Inside a robot's forearm a steel tube, 60 × 3 mm, drives the wrist. It needs a splined end piece at both ends, the same one if possible.

The socket that takes it has 28 involute teeth of module 1.5 and 20° pressure angle, a free bore of Ø39 and a depth of 35 mm. The joint is closed blind, as the whole wrist slides on, so the end has to find its own way in. Allow just under 1 mm of end float.

A second shaft, Ø30, turns inside the tube and passes through both ends. Torque reaches 40 N m in both directions, at up to 1,830 rpm, so the end must run true with the tube. It stays on the tube for life. The joint is lightly greased. With two per robot we need 800 a year.

For life means welded, so the stub is S355, which welds to the tube without trouble. It is turned, and the spline is shaped. A hob would hit the collar: even one of Ø50 reaches 20.6 mm past the teeth at that height, and the collar has its full Ø59.8 from 17 mm behind them.

A spigot of Ø53.9, 15 long, centres it in the tube's Ø54 bore. The collar is Ø59.8 with a 1.5 mm bevel for the weld, which can then be dressed flush.

At the other end a nose tapers from Ø38 to Ø35 over 11 mm and enters the socket's bore before any teeth meet. The teeth follow for 11 mm, the first 2 mm as a lead. Behind them a neck of Ø38 lies just below the tooth roots, and its 13 mm of length let the shaping cutter run out freely.

The bore is Ø32, 1 mm clear of the inner shaft all round. The neck is the weakest section: 40 N m gives 7.5 MPa there.

The part in build123d (millimetres):

```python
"""J4 stub."""

import math
from typing import NamedTuple
from build123d import *

class Turned(NamedTuple):
    """Steps (diameter, up to z) or tapers (diameter, diameter, up to z) from z = 0, outside and inside."""
    outside: list
    inside: list = ()


class Teeth(NamedTuple):
    module: float
    count: int
    start: float = 0
    end: float = 0


def polar(radius, angles, at=(0, 0)):
    return [(at[0] + radius * math.cos(math.radians(a)), at[1] + radius * math.sin(math.radians(a))) for a in angles]


def tip(teeth):
    return teeth.module * (teeth.count + 2)


def splined(axis):
    """The steps of a shaft's splined end: a nose that finds the socket, teeth with a lead, and the cutter's run-out."""
    teeth, (nose, neck) = SPLINE[axis], SPLINE_NOSE[axis]
    return [(nose, neck, teeth.start), (neck, tip(teeth), teeth.start + 2), (tip(teeth), teeth.end), (neck, SOCKET_DEPTH)]


EDGE = 0.5  # chamfer on turned edges; the root radii of the teeth are left out
BACKLASH = 0.06  # of the module, off each tooth's thickness
SPLINE_PLAY = 0.08  # between the flanks
SOCKET_DEPTH, SPLINE_END = 35, 22
SPLINE = {"J4": Teeth(1.5, 28, 11, SPLINE_END), "J5": Teeth(1.25, 20, 7, SPLINE_END), "J6": Teeth(0.8, 17, 3, SPLINE_END)}
SPLINE_NOSE = {"J4": (35, 38), "J5": (19, 21.5), "J6": (8, 11.4)}  # across its tip, and across the neck
DRIVE_TUBE = {"J4": (60, 3), "J5": (30, 2.5), "J6": (16, 2)}  # outside, wall
COLLAR = 12
SPIGOT = 15
WELD_BEVEL = 1.5
STUBS = {axis: Turned([*splined(axis), (tip(SPLINE[axis]), d - 0.2, SOCKET_DEPTH + 4), (d - 0.2, SOCKET_DEPTH + COLLAR - WELD_BEVEL),
                       (d - 0.2, d - 2 * WELD_BEVEL, SOCKET_DEPTH + COLLAR),
                       (d - 2 * wall - 0.1, SOCKET_DEPTH + COLLAR + SPIGOT)], [(bore, SOCKET_DEPTH + COLLAR + SPIGOT)] if bore else ())
         for (axis, (d, wall)), bore in zip(DRIVE_TUBE.items(), (32, 17, 0))}
ADD = Mode.ADD
CUT = Mode.SUBTRACT
ACROSS = {"x": Plane.YZ, "y": Plane.XZ, "z": Plane.XY}


def point(axis, level, at=(0, 0)):
    place = list(at)
    place.insert("xyz".index(axis[-1]), level)
    return Vector(place)


def unit(way):
    return point(way, -1 if way[0] == "-" else 1)


def stand(way, level=0, at=(0, 0), turn=0):
    """The place of a round piece whose own z looks along way."""
    return Plane(point(way, level, at), x_dir=point(way, 0, (1, 0)), z_dir=unit(way)).location * Rot(Z=turn)


def outline(corners):
    """A sketch through corners (u, v) or (u, v, radius)."""
    with BuildSketch(mode=Mode.PRIVATE) as sketch:
        with BuildLine():
            Polyline([c[:2] for c in corners], close=True)
        make_face()
        for u, v, radius in (c for c in corners if len(c) == 3):
            fillet(sketch.vertices().sort_by_distance((u, v, 0))[0], radius)
    return sketch.sketch


def slab(axis, a, b, shape, mode=ADD):
    """A sketch or list of corners, extruded along the axis from a to b."""
    sketch = outline(shape) if isinstance(shape, list) else shape
    return extrude(Pos(point(axis, a)) * (ACROSS[axis] * sketch), b - a, dir=unit(axis), mode=mode)


def revolved(profile, angle=360):
    """A profile of (radius, z) turned about z."""
    return Solid.revolve(Face(Wire.make_polygon([(r, 0, z) for r, z in profile])), angle, Axis.Z)


def spun(axis, profile, at=(0, 0), mode=ADD):
    """A profile of (radius, level) turned about the axis."""
    return add(stand(axis, 0, at) * revolved(profile), mode=mode)


def contour(steps, bore=False):
    """The (radius, z) line of a turned outside or bore, with its edges chamfered."""
    sign, line, z = -1 if bore else 1, [], 0
    for k, step in enumerate(steps):
        first, last, end = step[0] / 2, step[-2] / 2, step[-1]
        before = sign * (first - steps[k - 1][-2] / 2) if k else EDGE
        after = sign * (last - steps[k + 1][0] / 2) if k + 1 < len(steps) else EDGE
        a, b = (min(EDGE, max(rise, 0)) if first == last > 0 else 0 for rise in (before, after))
        line += [(first - sign * a, z), (first, z + a), (last, end - b), (last - sign * b, end)]
        z = end
    return [p for k, p in enumerate(line) if not k or math.dist(p, line[k - 1]) > 1e-6]


def turn(shape):
    outside = contour(shape.outside)
    inside = contour(shape.inside or [(0, outside[-1][1])], bore=True)
    return spun("z", outside + inside[::-1])


def flank(teeth, radius, thicker=0.0):
    """Half the angle that an involute tooth of 20 degrees covers at that radius."""
    pitch = teeth.module * teeth.count / 2
    roll = [math.acos(min(1, pitch * math.cos(math.radians(20)) / r)) for r in (pitch, radius)]
    width = teeth.module * (math.pi / 2 - BACKLASH) + thicker
    return math.degrees(width / 2 / pitch + (math.tan(roll[0]) - roll[0]) - (math.tan(roll[1]) - roll[1]))


def tooth_points(teeth, socket=False):
    """For each tooth, the points up one flank and down the other; a socket is the spline that takes these teeth."""
    pitch, m = teeth.module * teeth.count / 2, teeth.module
    root, top = (pitch - 1.1 * m, pitch + 1.15 * m) if socket else (pitch - 1.25 * m, pitch + m)
    start = max(root, pitch * math.cos(math.radians(20)))
    radii = ([root] if start > root + 0.05 else []) + [start, (start + top) / 2, top]
    thicker = SPLINE_PLAY if socket else 0
    return [[polar(r, [360 * k / teeth.count + side * flank(teeth, r, thicker)])[0] for side in (-1, 1) for r in radii[::-side]]
            for k in range(teeth.count)]


def gear_outline(teeth, socket=False):
    edges, points = [], tooth_points(teeth, socket)
    for tooth, following in zip(points, points[1:] + points[:1]):
        n = len(tooth) // 2
        edges += [Edge.make_three_point_arc(*tooth[n - 3:n]), Edge.make_line(*tooth[n - 1:n + 1]),
                  Edge.make_three_point_arc(*tooth[n:n + 3]), Edge.make_line(tooth[-1], following[0])]
        edges += [Edge.make_line(*tooth[:2]), Edge.make_line(*tooth[-2:])] if n > 3 else []
    return Wire(edges)


def hob(teeth):
    """Cuts the gaps between the teeth; on the real part a shaping cutter does it."""
    slab("z", teeth.start, teeth.end, Face(Wire.make_circle(tip(teeth) / 2 + 1), [gear_outline(teeth)]), CUT)


axis = "J4"

with BuildPart() as stub:
    turn(STUBS[axis])
    hob(SPLINE[axis])

result = stub.part
```
